Please design the open hull of a small pipe crawler, 1,000 a year. It must keep out spray and puddles.

Datum: middle of the underside; x across, y to the tail, z up, in mm.
- Lid: 88 x 180, front corners cut by 15, underside at z 47. M2.5 screws at x ±40, y 0 and ±70, and at x 0, y ±86.
- Wheel axes: y ±62, z 25. Bearing cups, 18.4 across with 1.5 O-rings, pass the sides and need 18.5 bores.
- Two axle frames rest at z 9.5, on 2.9 tapping screws at x ±6.5, y ±68.5 and x 0, y ±59.
- Battery: 68 x 56, central. Its strap lies at z 23.4 on M3 points at x ±35.5, y ±32.
- Nose: two M3 at x ±6.5, z 33; 6 mm gland at x 17, z 19.
- Tail: 12 mm socket at x 0, z 26; 12 mm switch at x -18.3, 8 mm fittings at x 15.5 and 30.5, all at z 38.5.

Loads: 90 N up at each wheel, x ±68; 150 N pull on the socket.

A deep box with this many bosses, a thousand times a year, suits an injection mould. I choose ABS with 3 mm walls and 1° of draft.

The wheel loads enter at the four side bores, so a pad rising from the floor thickens the wall there to about 5.6 mm. The bores are moulded 0.3 mm small and then bored to 18.5 mm, because an O-ring needs a round, smooth seat. A lead-in at the mouth lets the ring slip in uncut.

The socket's 150 N pull gets a pad 9 mm thick at the tail. Cores, most of them from below, hollow the thick places, to keep the walls even.

The strap's four posts are 8 mm thick and tied to the side walls by ribs. Two low ribs on the floor locate the battery. Six floor bosses carry the axle frames at z 9.5. Round each lid screw the rim swells inward, so that a seal can pass inboard of the screw.

The model, in CadQuery:

```python
"""Tub."""

from math import radians, sqrt, tan
import cadquery as cq

DRAFT, FINE_DRAFT = 1, 0.5
BODY_W, BODY_L, NOSE_CUT, NOSE_R, TAIL_R = 88, 180, 15, 6, 7
CLEARANCE, TUB_H, WALL, TUB_EDGE_R, ROOM_CORNER_R = 16, 47, 3, 4, 2.2
LID_SCREW_INSET, LID_SCREW_PITCH, LID_BOSS_R = 4, 70, 4.7
LID_SCREWS = [(s * (BODY_W / 2 - LID_SCREW_INSET), k * LID_SCREW_PITCH) for s in (-1, 1) for k in (-1, 0, 1)]
LID_SCREWS += [(0, s * (BODY_L / 2 - LID_SCREW_INSET)) for s in (-1, 1)]
NOSE_PAD_W, TAIL_PAD_W, TAIL_PAD_T = 21, 19.4, 9  # the tail's pad ends round the tether socket, which leaves a socket spanner room at the nuts above it
FLOOR_BOSS_H, FLOOR_BOSS_D, PILOT = 9.5, 6.5, 2.3  # for tapping screws 2.9
WHEELBASE = 124
TYRE_D = 82
AXLE_Z = TYRE_D / 2
AXLE_H = AXLE_Z - CLEARANCE
WALL_BOSS_AT = 38
WALL_BOSS_W = 24
WALL_BORE = 18.5
GEARCASE_TO = 34.4
FRAME_SCREWS = [(-6.5, -6.5), (6.5, -6.5), (0, 3)]
PACK_W = 56
PACK_H = 19
PAD_T = 2
PAD_SQUEEZE = 0.6
PACK_Z = WALL + PAD_T - PAD_SQUEEZE
STRAP_Z = PACK_Z + PACK_H
POST_D = 8
PACK_RIB_L = 16
PACK_RIB_H = 14
MAIN_HOLES = (71, 64)
SOCKET_Z = 42
PANEL_HOLE = 12.1
SWITCH_X, JACK_X, TUB_VENT_X, SWITCH_Z, JACK_HOLE = -18.3, 15.5, 30.5, 54.5, 8.1
ANCHOR_W = 20
GLAND_X = 17
GLAND_Z = 35
GLAND_D = 6
PIVOT_Z = 49
NOSE_SCREWS = 13
NOSE_HOLE_D, NOSE_HOLE_L = 4, 6.5  # blind, for inserts M3


def lean(height, angle=DRAFT):
    return height * tan(radians(angle))


def grid(width, height):
    return [(i * width / 2, j * height / 2) for j in (-1, 1) for i in (-1, 1)]


def oblong(width, height, radius):
    return cq.Sketch().rect(width, height).vertices().fillet(radius).reset()


def post(diameter, start, end, points, angle=0):
    """Round bosses or holes that narrow from start to end by the draft angle."""
    r = diameter / 2
    profile = [(0, start), (r, start), (r - lean(abs(end - start), angle), end), (0, end)]
    solid = cq.Workplane("XZ").polyline(profile).close().revolve(360, (0, 0, 0), (0, 1, 0)).val()
    return cq.Workplane("XY").pushPoints(points).eachpoint(lambda at: solid.moved(at), True)


def on_wall(end, x, z):
    """A workplane on the outside of the tub's nose (end -1) or tail (end 1)."""
    y = end * (BODY_L / 2 - lean(CLEARANCE + TUB_H - z))
    return cq.Workplane(cq.Plane((x, y, z - CLEARANCE), (-end, 0, 0), (0, end, -lean(1))))


NOSE_PAD_T = LID_SCREW_INSET + LID_BOSS_R
END_HOLES = [
    (1, 0, SOCKET_Z, PANEL_HOLE, TAIL_PAD_T),
    (1, SWITCH_X, SWITCH_Z, PANEL_HOLE, WALL),
    (1, JACK_X, SWITCH_Z, JACK_HOLE, WALL),
    (1, TUB_VENT_X, SWITCH_Z, JACK_HOLE, WALL),
    (-1, GLAND_X, GLAND_Z, GLAND_D + 0.1, WALL),
]
FLOOR_SCREWS = [(end * x, end * (WHEELBASE / 2 - y)) for end in (-1, 1) for x, y in FRAME_SCREWS]


def body_outline(inset=0):
    w, l = BODY_W / 2 - inset, BODY_L / 2 - inset
    cut = NOSE_CUT - (2 - sqrt(2)) * inset  # the nose is cut at 45 degrees
    points = [(w - cut, -l), (w, cut - l), (w, l), (-w, l), (-w, cut - l), (cut - w, -l)]
    return (
        cq.Sketch()
        .polygon([*points, points[0]])
        .vertices("not >Y")
        .fillet(NOSE_R - inset)
        .reset()
        .vertices(">Y")
        .fillet(TAIL_R - inset)
        .reset()
    )


def drafted(lower, upper, start, end):
    """A solid between two outlines, at the heights start and end."""
    wires = [lower.moved(cq.Location((0, 0, start))), upper.moved(cq.Location((0, 0, end)))]
    return cq.Workplane(obj=cq.Solid.makeLoft(wires, True))


def wall_boss(width, reach, height):
    """A pad that rises from the floor and ends in an arch round a hole along x; its sizes hold at the hole's height."""
    return (
        cq.Workplane("XY")
        .rect(2 * reach + 2 * lean(height), width + 2 * lean(height))
        .extrude(height + width / 2, taper=DRAFT)
        .edges("|X and >Z")
        .fillet(width / 2 - 0.5)
    )


def make_room():
    """The tub's inside; the rim's rounded corners leave the lid seal a full seat."""
    # the middle of the room, from which its walls stand off by the corner radius
    middle = (
        body_outline(WALL + ROOM_CORNER_R)
        .push([(x, y) for x, y in LID_SCREWS if x or y > 0])
        .circle(LID_BOSS_R + ROOM_CORNER_R, mode="s")
        .reset()
        .clean()
        .wires()
        .val()
    )
    rim = middle.offset2D(ROOM_CORNER_R)[0]
    floor = middle.offset2D(ROOM_CORNER_R - lean(TUB_H - WALL))[0]

    grow = lean(TUB_H)
    nose_pad = (
        cq.Workplane("XY", origin=(0, -BODY_L / 2, 0))
        .placeSketch(oblong(NOSE_PAD_W + 2 * grow, 2 * NOSE_PAD_T + 2 * grow, 2 + grow))
        .extrude(TUB_H + 1, taper=DRAFT)
    )
    room = drafted(floor, rim, WALL, TUB_H).cut(nose_pad)
    room = room.faces("<Z").edges().fillet(TUB_EDGE_R - WALL)

    reach = 2 * LID_BOSS_R
    axle_boss = wall_boss(WALL_BOSS_W, reach, AXLE_H)
    for x, y in grid(2 * (WALL_BOSS_AT + reach), WHEELBASE):
        room = room.cut(axle_boss.translate((x, y, 0)))
    tail_y = BODY_L / 2 - lean(CLEARANCE + TUB_H - SOCKET_Z)
    tail_pad = wall_boss(TAIL_PAD_W, TAIL_PAD_T, SOCKET_Z - CLEARANCE)
    room = room.cut(tail_pad.rotate((0, 0, 0), (0, 0, 1), 90).translate((0, tail_y, 0)))

    room = room.cut(post(POST_D, 0, STRAP_Z, grid(*MAIN_HOLES), FINE_DRAFT))
    ribs = (  # a rib ties each post to the wall
        cq.Workplane("XY")
        .pushPoints(grid(MAIN_HOLES[0] + POST_D, MAIN_HOLES[1]))
        .rect(POST_D, POST_D / 2)
        .extrude(STRAP_Z, taper=FINE_DRAFT)
    )
    return room.cut(ribs)


def axle_bores():
    """The bearing cups' seats in both walls, with a lead-in for the O-rings."""
    r, mouth = WALL_BORE / 2, BODY_W / 2
    return (
        cq.Workplane("XY")
        .polyline([(GEARCASE_TO, 0), (GEARCASE_TO, r), (mouth - 1.6, r), (mouth, r + 0.6), (mouth, 0)])
        .close()
        .revolve(360, (0, 0, 0), (1, 0, 0))
        .mirror("YZ", union=True)
    )


def make_tub():
    pad_core = BODY_L / 2 - NOSE_PAD_T + 3.6
    tub = drafted(body_outline(lean(TUB_H)).wires().val(), body_outline().wires().val(), 0, TUB_H)
    tub = tub.faces("<Z").edges().fillet(TUB_EDGE_R)
    tub = tub.cut(make_room())

    # cores: they keep the bosses' walls even
    core_x, core_y = BODY_W / 2 - LID_SCREW_INSET - 1, BODY_L / 2 - LID_SCREW_INSET - 1
    tub = tub.cut(post(4.8, 0, TUB_H - 9, [(-core_x, 0), (core_x, 0), (0, -core_y)], FINE_DRAFT))
    corner_cores = grid(BODY_W - 2 * (LID_SCREW_INSET + 0.8), 2 * (LID_SCREW_PITCH + 1.2))
    tub = tub.cut(post(5, 0, AXLE_H - WALL_BORE / 2, corner_cores, FINE_DRAFT))
    for end, top in ((-1, PIVOT_Z - 4.5), (1, SOCKET_Z - 8)):
        tub = tub.cut(
            cq.Workplane("XY", origin=(0, end * pad_core, 0))
            .placeSketch(oblong(ANCHOR_W - 4, 4.4, 1.5))
            .extrude(top - CLEARANCE, taper=FINE_DRAFT)
        )
    tub = tub.cut(post(2.6, TUB_H, PIVOT_Z + 4.5 - CLEARANCE, [(k * 6.4, -pad_core) for k in (-1, 1)], FINE_DRAFT))

    tub = tub.union(post(FLOOR_BOSS_D, WALL, FLOOR_BOSS_H, FLOOR_SCREWS, DRAFT))
    for k in (-1, 1):  # they locate the battery
        tub = tub.union(
            cq.Workplane("XY", origin=(0, k * (PACK_W / 2 + 1.2), WALL))
            .placeSketch(oblong(PACK_RIB_L, 2, 0.6))
            .extrude(PACK_RIB_H - WALL, taper=DRAFT)
        )

    tub = tub.cut(post(PILOT + 0.05, FLOOR_BOSS_H, 2.2, FLOOR_SCREWS, FINE_DRAFT))
    tub = tub.cut(post(4.04, STRAP_Z, WALL, grid(*MAIN_HOLES), FINE_DRAFT))
    for x, y in LID_SCREWS:
        depth = 12 if x and y else 13 if y > 0 else 7
        tub = tub.cut(post(3.53, TUB_H, TUB_H - depth, [(x, y)], FINE_DRAFT))

    bores = axle_bores()
    for end in (-1, 1):
        tub = tub.cut(bores.translate((0, end * WHEELBASE / 2, AXLE_H)))
    for end, x, z, diameter, depth in END_HOLES:
        tub = tub.cut(on_wall(end, x, z).workplane(offset=1).circle(diameter / 2).extrude(-depth - 2))
    nose_holes = (
        on_wall(-1, 0, PIVOT_Z)
        .workplane(offset=1)
        .pushPoints([(k * NOSE_SCREWS / 2, 0) for k in (-1, 1)])
        .circle(NOSE_HOLE_D / 2)
        .extrude(-NOSE_HOLE_L - 1)
    )
    return tub.cut(nose_holes)


result = make_tub()
```
